- Shaft of a 230 V universal motor in a hand tool without earth: 21,000 rpm, 0.38 N m.
- Positions in mm behind the front bearing's front face.
- Pinion: 7 bore, reaching 9 ahead of the datum, with a 2.5 cross pin 4 ahead. About 100 N of tooth force acts 17 ahead.
- Front bearing 9 x 26 x 8: 0 to 8.
- Fan, 11.41 bore: 12 to 21.
- Moulded insulation: 28 to 148.5. It must be about 1.25 thick under the core (12.5 bore, 51 to 109) and under the commutator (11.5 bore, 124 to 140), and must not slip.
- Rear bearing 7 x 19 x 6: 149 to 155.
- Ring magnet, 5 bore, glued: 156 to 160. A wall follows at 161.
- Cooling air carries steel and carbon dust.
- 4,000 shafts a year.

What goes round the shaft sets its steps. A 12.5 mm core bore less 1.25 mm of insulation on each side leaves 10 mm, and the commutator leaves 9 mm in the same way. Ahead of the core, where there is room, the shaft is 11.5 mm. That step is the front bearing's shoulder and the fan's seat.

From there the diameters fall to 9.006 and 7.02 mm at the front, so fan and bearing slide over the smaller steps. The rear seat is 7.006 mm, and a 4.94 mm stub takes the magnet with room for glue.

I turn it from 42CrMo4 and grind the seats in one holding, so that bearings and pinion run true to each other at 21,000 rpm. A knurl on the 11.5 mm length grips fan and insulation.

At the cross hole, the nose's weakest section, 100 N x 13 mm over 13 mm³ gives about 100 MPa, modest for this steel.

The part in OpenSCAD (millimetres):

```openscad
// Armature shaft, with z pointing to the rear.
// The front bearing's front face, from which the brief measures, is at z = 42.
// The knurl on the 11.5 length is not drawn.

$fn = 96;

B629 = [9, 26, 8];
B607 = [7, 19, 6];
FRONT_BEARING_X = 42;
REAR_BEARING_X = 191;
RETAINER_X = FRONT_BEARING_X + B629[2];
PINION_BORE = 7;
PINION_DEPTH = 9;
CROSS_PIN_X = 38;
CROSS_PIN_D = 2.5;
STACK_X = 93;
SHAFT_D = 11.5;
WAIST_D = 10;
TAIL_D = 9;
MAGNET = [5, 12, 4];
MAGNET_X = REAR_BEARING_X + B607[2] + 1;
COMMUTATOR_X = 166;

module shaft_profile() {
    nose = (PINION_BORE + 0.02) / 2;
    front = (B629[0] + 0.006) / 2;
    rear = (B607[0] + 0.006) / 2;
    middle = SHAFT_D / 2;
    waist = WAIST_D / 2;
    tail = TAIL_D / 2;
    stub = MAGNET[0] / 2 - 0.03;
    start = FRONT_BEARING_X - PINION_DEPTH + 1;
    end = MAGNET_X + MAGNET[2];

    polygon([
        [0, start],
        [nose - 0.4, start],
        [nose, start + 0.6],
        [nose, FRONT_BEARING_X],
        [front, FRONT_BEARING_X],
        [front, RETAINER_X],
        [middle, RETAINER_X],
        [middle, STACK_X - 3],
        [waist, STACK_X - 2],
        [waist, COMMUTATOR_X - 3],
        [tail, COMMUTATOR_X - 2],
        [tail, REAR_BEARING_X],
        [rear, REAR_BEARING_X],
        [rear, MAGNET_X - 0.6],
        [rear - 0.4, MAGNET_X],
        [stub, MAGNET_X],
        [stub, end],
        [0, end]
    ]);
}

module shaft() {
    difference() {
        rotate_extrude() shaft_profile();
        translate([0, 0, CROSS_PIN_X])
            rotate([90, 0, 0])
                cylinder(d = CROSS_PIN_D, h = 20, center = true);
    }
}

shaft();
```
